The cabinet of a glue-dispensing robot has ten identical members running front to back, some at floor level, some at mid-height and two under the table top.

- Each fills a clear gap of 1,020 mm between members with 40 mm square faces, and its own faces must lie flush with theirs.
- Sheet covers are held by M4 screws on the top face and on one side face, at -450, 0 and +450 mm from the middle of the length, on the face's centre line. Only the outside can be reached once the cabinet is built.
- Worst load: 400 N down at mid-length, with less than 1 mm of sag.
- Indoor workshop, with occasional glue and solvent.
- 1,200 a year.

The flush faces ask for a 40 mm square section, and stock tube gives that with one saw cut to 1,020 mm. I take S235 with a 2 mm wall, which welds easily to its neighbours and is coated with them.

With pinned ends, 400 N in the middle bends it by 400 x 1020³ / (48 x 206,000 x 69,400) = 0.6 mm. The stress there, with the top hole taken off, is 102,000 N mm / 3,120 mm³ = 33 MPa. Welded ends make both smaller.

A 2 mm wall holds fewer than three turns of an M4 thread, and nobody can reach a nut inside. So the six holes are 6 mm, for rivet nuts set from outside: three in the top and three in one side. All ten are cut as the same plain tube. The holes are drilled after welding, from a template of each cover, so that weld distortion doesn't shift them. The model shows both rows on every rail, but a row that no cover uses isn't drilled.

The model, in FreeCAD:

```python
"""Side rail, drawn along x about its middle, with z up; FRONT is the side face that takes a cover."""

import FreeCAD as App
import Part
from FreeCAD import Vector

UP = Vector(0, 0, 1)
FRONT = Vector(0, -1, 0)
RIVET_NUT_D = 6


def row(count, pitch, middle=0):
    return [middle + (k - (count - 1) / 2) * pitch for k in range(count)]


DEPTH = 1100
TUBE, TUBE_WALL, TUBE_R = 40, 2, 4
SIDE_HOLES = row(3, 450)


def rounded_bar(length, width, height, r):
    """A bar along x about the origin, with its long edges rounded."""
    bar = Part.makeBox(length, width, height, Vector(-length / 2, -width / 2, -height / 2))
    return bar.makeFillet(r, [e for e in bar.Edges if e.BoundBox.XLength > length / 2])


def holes(places, way, d, depth):
    """Cylinders that go in from the places on the face that looks the given way."""
    return [Part.makeCylinder(d / 2, depth, place, way * -1) for place in places]


length = DEPTH - 2 * TUBE
wall_holes = [
    (RIVET_NUT_D, UP, [Vector(x, 0, TUBE / 2) for x in SIDE_HOLES]),
    (RIVET_NUT_D, FRONT, [Vector(x, -TUBE / 2, 0) for x in SIDE_HOLES]),
]
height = TUBE

part = rounded_bar(length, TUBE, height, TUBE_R).cut(
    rounded_bar(length, TUBE - 2 * TUBE_WALL, height - 2 * TUBE_WALL, TUBE_R - TUBE_WALL)
)
for size, way, places in wall_holes:
    part = part.cut(holes(places, way, size, TUBE_WALL))

result = part
Part.show(result)
```
